- Carries three batteries and two circuit boards above the drives of an indoor robot.
- Datum: midway between the wheel axles and between the hull's sides, on top of the supporting tabs; x right, y back.
- Tabs, x 63 to 86: y -152 to -120, -65 to 66, 119 to 150; on the left the same, turned half round. M4 nuts at x ±71, y -140 and 30.
- Batteries: 65 x 151 x 94 mm, ±1 mm, 2.4 kg each, side by side at 70.5 mm pitch, from y 70 to 221. They slide in from the back.
- A battery stop has side wings 210 mm apart outside; rivets at x ±45, y 56, and in the wings at y 28 and 58, 12 mm up.
- Board fixings: x -95 and 5, y -167 and -17; x 30 and 80, y -130 and -60.
- Leads rise at x ±28, y 22, in grommets for 30 mm holes.
- Below: gears up to 1.5 mm under the datum. Beside: idlers from x ±108.6. Behind: the hull's rear panel from y 223, open for the batteries between x ±105.
- 10 a year.

The idlers leave 3.6 mm beside the stop's wings, and the gears leave no room for ribs below, so the tray is a shallow channel of 2 mm 5052-H32, laser-cut and folded twice. It is 214 mm wide outside, which clears the idlers by 1.6 mm a side and puts the inner faces 210 mm apart, where the stop's wings fit.

The sides are 20 mm high. They stiffen the 398 mm length, guide the outer batteries and take the wing rivets. The batteries' weight is centred at y 145, over the rear tabs, so little of it bends the tray lengthwise.

Six 4.2 mm holes between the lanes, at x ±35.25, take pressed standoffs as guide pins. They leave 66.3 mm for the middle battery, which is 66 mm at the most. Eight more take the boards' standoffs. The finish is anodising.

The part in FreeCAD (millimetres):

```python
"""Battery tray. Heights are drawn from the floor: the brief's datum lies at z = 140."""

import FreeCAD as App
import Part
from FreeCAD import Vector
import math

UP = Vector(0, 0, 1)
RIGHT = Vector(1, 0, 0)
BACK = Vector(0, 1, 0)
BOTH = (-1, 1)


def corners(dx, dy, z=0):
    return [Vector(i * dx / 2, j * dy / 2, z) for i in BOTH for j in BOTH]


SHEET = 2
BEND_R = 2
CLEAR = {3: 3.4, 4: 4.5, 5: 5.5, 6: 6.6}
RIVET_HOLE = 4.2
STANDOFF_HOLE = 4.2
GROMMET_HOLE = 30
STANDOFF_H, BOARD_T = 10, 1.6
MOTOR_BOARD_HOLES, CONTROLLER_HOLES = corners(150, 100, BOARD_T), corners(70, 50, BOARD_T)
HULL_BACK = 225
FOOT_X = 71
TRAY_Z, TRAY_X, TRAY_FRONT, BATTERY_Y, BATTERY_PITCH = 140, 107, -176, 70, 70.5
TRAY_SCREWS = [Vector(i * FOOT_X, y, TRAY_Z + SHEET) for i in BOTH for y in (-140, 30)]
STOP_RIVETS = [Vector(i * 45, BATTERY_Y - 14, TRAY_Z + 2 * SHEET) for i in BOTH]
# each of these runs through both wings
WING_RIVETS = [Vector(-TRAY_X, y, TRAY_Z + 12) for y in (28, 58)]
TRAY_GROMMETS = [Vector(i * 28, 22, TRAY_Z + SHEET) for i in BOTH]
ROVER_BOARDS = [App.Placement(Vector(x, y, TRAY_Z + STANDOFF_H), App.Rotation(UP, 90))
                for x, y in ((-45, -92), (55, -95))]
LANE_PINS = [Vector(i * BATTERY_PITCH / 2, y, TRAY_Z + SHEET) for i in BOTH for y in (90, 150, 210)]


def holes(d, points, depth=8, way=-UP):
    return [Part.makeCylinder(d / 2, depth, p, way) for p in points]


def channel(half, web, tips, t, reach):
    """Folded sheet: a U whose web lies at one level and whose tips lie at another, along y over reach."""
    def at(x, z):
        return Vector(x, reach[0], z)

    def line(a, b):
        return Part.makeLine(at(*a), at(*b))

    def bend(side, r):
        """A quarter turn between the wing on one side and the web."""
        s = r * math.sqrt(0.5)
        return Part.Arc(at(side * (x + r), z), at(side * (x + s), z - s), at(side * x, z - r)).toShape()

    outer = BEND_R + t
    x, z = half - outer, web + outer  # centre of the bends
    section = Part.Wire([
        line((-half, tips), (-half, z)),
        bend(-1, outer),
        line((-x, web), (x, web)),
        bend(1, outer),
        line((half, z), (half, tips)),
        line((half, tips), (half - t, tips)),
        line((half - t, tips), (half - t, z)),
        bend(1, BEND_R),
        line((x, web + t), (-x, web + t)),
        bend(-1, BEND_R),
        line((t - half, z), (t - half, tips)),
        line((t - half, tips), (-half, tips)),
    ])
    return Part.Face(section).extrude(BACK * (reach[1] - reach[0]))


def board_holes(boards):
    return ([boards[0].multVec(p) for p in MOTOR_BOARD_HOLES]
            + [boards[1].multVec(p) for p in CONTROLLER_HOLES])


tray = channel(TRAY_X, TRAY_Z, TRAY_Z + 20, SHEET, (TRAY_FRONT, HULL_BACK - 3))
tray = tray.cut(
    holes(CLEAR[4], TRAY_SCREWS)
    + holes(RIVET_HOLE, STOP_RIVETS)
    + holes(RIVET_HOLE, WING_RIVETS, 2 * TRAY_X, RIGHT)
    + holes(GROMMET_HOLE, TRAY_GROMMETS)
    + holes(STANDOFF_HOLE, board_holes(ROVER_BOARDS), 12)
    + holes(STANDOFF_HOLE, LANE_PINS)
)

result = tray
Part.show(result)
```
